These links push the jaw tails of an air gripper apart. They work in pairs, one on each side of a 10 mm thick crosshead and jaw.

Datum is the crosshead pin, x toward the jaws, y outward. With the gripper open, the jaw's pin stands at x 12.34, y 3.01 mm; shut, it stands at x 5.39, y 11.50 mm. Both pins have 3 mm tails that are riveted fast in the links, with heads of 3.8 mm.

A pair carries 259 N in compression when shut, and 218 N in tension at the start of opening. The body's nose comes within 5.5 mm behind the datum. From the crosshead's face to the side plate there is 5 mm for link and rivet head. All links in a gripper must have the same length, or the jaws will bind. 20,000 a year; dust and release spray.

Both positions of the jaw pin lie 12.7 mm from the datum, so that is the pitch. At 20,000 a year the links are stamped. A compound die cuts both holes and the outline in one stroke, which gives every link the same pitch.

The strip is C45, 1.52 mm thick, nickel plated. Each link takes half the load. In tension the eye is the weakest place: 109 N / ((9 − 3) × 1.52 mm²) = 12 MPa. In compression the tail bears with 130 N / (3 × 1.52 mm²) = 29 MPa. Both are low.

The eyes are 9 mm across. Their 4.5 mm radius keeps 1 mm from the nose and gives the rivet heads a full seat. Between the eyes the sides are waisted with a 20 mm radius. The shape is the same from either face, so a link can't be fitted the wrong way round.

The model, in CadQuery:

```python
"""Link."""

from math import sqrt
import cadquery as cq

LINK_PITCH, LINK_EYE_D, LINK_WAIST_R, LINK_T = 12.7, 9, 20, 1.52
TAIL_D = 3


def link_outline():
    """Two eyes and a waist, the first eye at the origin."""
    r, half = LINK_EYE_D / 2, LINK_PITCH / 2
    waist_centre = sqrt((r + LINK_WAIST_R) ** 2 - half ** 2)
    x, y = (r / (r + LINK_WAIST_R) * v for v in (half, waist_centre))
    waist_y = waist_centre - LINK_WAIST_R
    return (
        cq.Workplane("XY")
        .moveTo(x, y)
        .threePointArc((-r, 0), (x, -y))
        .threePointArc((half, -waist_y), (LINK_PITCH - x, -y))
        .threePointArc((LINK_PITCH + r, 0), (LINK_PITCH - x, y))
        .threePointArc((half, waist_y), (x, y))
        .close()
    )


link = (
    link_outline()
    .extrude(LINK_T)
    .faces(">Z")
    .workplane(origin=(0, 0, 0))
    .pushPoints([(0, 0), (LINK_PITCH, 0)])
    .hole(TAIL_D)
)

result = link
```
